- This roller carries the nose of a floor-cleaning robot, in a fork that swivels freely about a vertical axis 12 mm ahead of the axle.
- Axle: a fixed steel pin, 2 mm in diameter, 11 mm above the floor.
- The fork's cheeks are 15.1 mm apart at the axle and 14.8 mm at the roof, which is 13 mm above the axle.
- Load: at worst the whole robot, 28 N, when it is set down nose first. Otherwise a share of that.
- Speed: up to 0.29 m/s, with frequent turns on the spot.
- It must not scratch wood or vinyl, and gets no oil in its life among dust and damp.
- 50,000 a year.

Acetal runs dry on steel and takes up little water, so the roller needs no bush. The axle height fixes the diameter at 22 mm. The bore is 2.2 mm, for 0.2 mm of play on the pin.

The hub is 14.2 mm long and leaves about 0.4 mm at each cheek. Over that length the worst load is 28 / (2 × 14.2) = 1 MPa, at a sliding speed of about 0.03 m/s.

The tread is a barrel, 22 mm in the middle and 18 mm at the ends. It touches the floor near its centre, so it scrubs less than a cylinder when the fork swivels, and has no sharp edge to mark the floor. Both sides are cored out to a 2 mm web. The mould parts at the crown, from which the barrel falls away both ways. That line runs on the floor, so any flash on it must be tumbled off before the roller is fitted.

CAD program (FreeCAD, mm):

```python
"""Caster roller. The axle runs along z, and the origin is in the roller's middle."""

import FreeCAD as App
import Part
from FreeCAD import Vector

PLAY = 0.2  # running clearance of moulded bearings
CASTER_D = 22
CASTER_W = 14
GEAR_PIN = 2

r, half, bore = CASTER_D / 2, CASTER_W / 2, (GEAR_PIN + PLAY) / 2
tread = Part.Arc(Vector(r - 2, 0, -half), Vector(r, 0, 0), Vector(r - 2, 0, half)).toShape()
points = [(r - 2, half), (r - 3.4, half), (r - 3.6, 1), (2.8, 1), (2.7, half + 0.1), (bore, half + 0.1), (bore, -half - 0.1), (2.7, -half - 0.1),
          (2.8, -1), (r - 3.6, -1), (r - 3.4, -half), (r - 2, -half)]
outline = Part.makePolygon([Vector(x, 0, z) for x, z in points])
profile = Part.Face(Part.Wire([tread] + outline.Edges))
roller = profile.revolve(Vector(0, 0, 0), Vector(0, 0, 1), 360)

result = roller
Part.show(result)
```
